A seabed crawler stands on two chains with a wide shoe on every link. The shoes spread its weight over mud and grip it.

Datum: the chain's centreline and the links' outer face.
- Pitch 140 mm. Each link has four M12 threads, 55 mm each side of the centreline and 30 mm each side of the link's middle.
- Screws have a shoulder 16 mm in diameter and 40 long, tight on the link, and a head 24 in diameter and 11 high.
- A steel spar stands on edge along the shoe's middle, on the links: 780 long, 42 high, 8 thick. It lies on the links over its middle 180 mm, tapers from there to 12 high at its ends, and weighs 1.5 kg. It takes the bending.
- Width on the ground: 1,000 mm.
- About 2 kN per shoe on soft ground.
- The crawler turns by skidding.
- Weight counts, as a vehicle has 108 shoes.
- Sea water, sand and stones.
- 216 a year.

With a spar to take the bending, the shoe only has to spread load, grip and wear, so it can be plastic. PE-UHMW is tough, doesn't rust, wears well in sand, and makes a shoe of about 5.6 kg, or 7.1 with its spar; a bare steel plate of the same outline and 10 mm thick would weigh 10.5.

Every shoe has one cross section, and 216 a year use 216 m of it, so it is extruded and sawn. The base is 134 mm wide, which leaves 6 to the next shoe, and 24 thick. A tapered grouser brings the height to 55 mm.

Milling adds the rest. A groove 790 × 8.4 mm and 42 deep takes the spar. The ends curve up over the last 110 mm, so the shoe skids round instead of digging in. Four 17.5 mm holes have 28 mm pockets that leave 40 mm under each head, the length of the shoulder. The screws thus tighten on the link, not on plastic that would creep, and their heads lie 4 mm below the tread.

PA6 is stronger, but has one fault that rules it out here: it takes up water. Over years in the sea it grows by about 2.5%. The holes lie 63 mm from the shoe's middle, so each would move outward by 1.6 mm, but has only 0.75 mm of play round its shoulder. The shoe would jam on its screws and bend them. PE-UHMW takes up no water, so only heat and cold move its holes. From a workshop at 20 °C to a seabed at 4 °C they move inward by 0.2 mm, but on a sunny deck at 60 °C they move outward by 0.5. Holes of 16.5 mm would have 0.25 of play, which is too little; at 17.5 mm they have 0.75.

CAD program (build123d, mm):

```python
"""Track shoe of PE-UHMW, drawn with its tread up: z = 0 is the links' outer face, and z points to the ground."""

from build123d import *

LINK_GAUGE = 110
LINK_BOLTS = [(x, y) for x in (-LINK_GAUGE / 2, LINK_GAUGE / 2) for y in (-30, 30)]
SHOE, SHOE_BASE, GROUSER, SHOE_TAPER, SHOE_TIP = (1000, 134, 55), 24, (122, 98), 110, 16
SHOE_SEAT, SHOE_POCKET, SHOE_HOLE = 40, 28, 17.5  # ISO 7379 screws: their shoulders are tight on the link, not on the plastic, which grows in the heat
SPAR = (780, 42, 8)
SPAR_GROOVE = (SPAR[0] + 10, SPAR[2] + 0.4, 4)
UP = (Align.CENTER, Align.CENTER, Align.MIN)


def bores(face, points, d, depth):
    """Flat-ended holes from a face of the part that is open."""
    with Locations(*(face * Pos(*p, -depth) for p in points)):
        Cylinder(d / 2, depth, align=UP, mode=Mode.SUBTRACT)


def mirrored(*points):
    return [*((r, -z) for r, z in reversed(points)), *points]


SHOE_SECTION = [(y, z) for z, y in mirrored((SHOE[2], GROUSER[1] / 2), (SHOE_BASE, GROUSER[0] / 2), (SHOE_BASE, SHOE[1] / 2 - 4),
                                            (SHOE_BASE - 4, SHOE[1] / 2), (0, SHOE[1] / 2))][::-1]
SHOE_END_R = (SHOE_TAPER**2 + (SHOE[2] - SHOE_TIP) ** 2) / (2 * (SHOE[2] - SHOE_TIP))

half = SHOE[0] / 2
with BuildPart() as shoe:
    with BuildSketch(Plane.YZ):
        Polygon(*SHOE_SECTION, align=None)
    extrude(amount=half, both=True)
    with BuildSketch(Plane.XZ):  # the ends curve away, so that the track skids round
        with BuildLine():
            Polyline((-half, SHOE_TIP), (-half, 0), (half, 0), (half, SHOE_TIP))
            RadiusArc((half, SHOE_TIP), (half - SHOE_TAPER, SHOE[2]), -SHOE_END_R)
            Line((half - SHOE_TAPER, SHOE[2]), (SHOE_TAPER - half, SHOE[2]))
            RadiusArc((SHOE_TAPER - half, SHOE[2]), (-half, SHOE_TIP), -SHOE_END_R)
        make_face()
    extrude(amount=SHOE[1], both=True, mode=Mode.INTERSECT)
    bores(Pos(Z=SHOE[2]), LINK_BOLTS, SHOE_POCKET, SHOE[2] - SHOE_SEAT)
    bores(Pos(Z=SHOE_SEAT), LINK_BOLTS, SHOE_HOLE, SHOE_SEAT)
    with BuildSketch():
        RectangleRounded(*SPAR_GROOVE)
    extrude(amount=SPAR[1], mode=Mode.SUBTRACT)

result = shoe.part
```
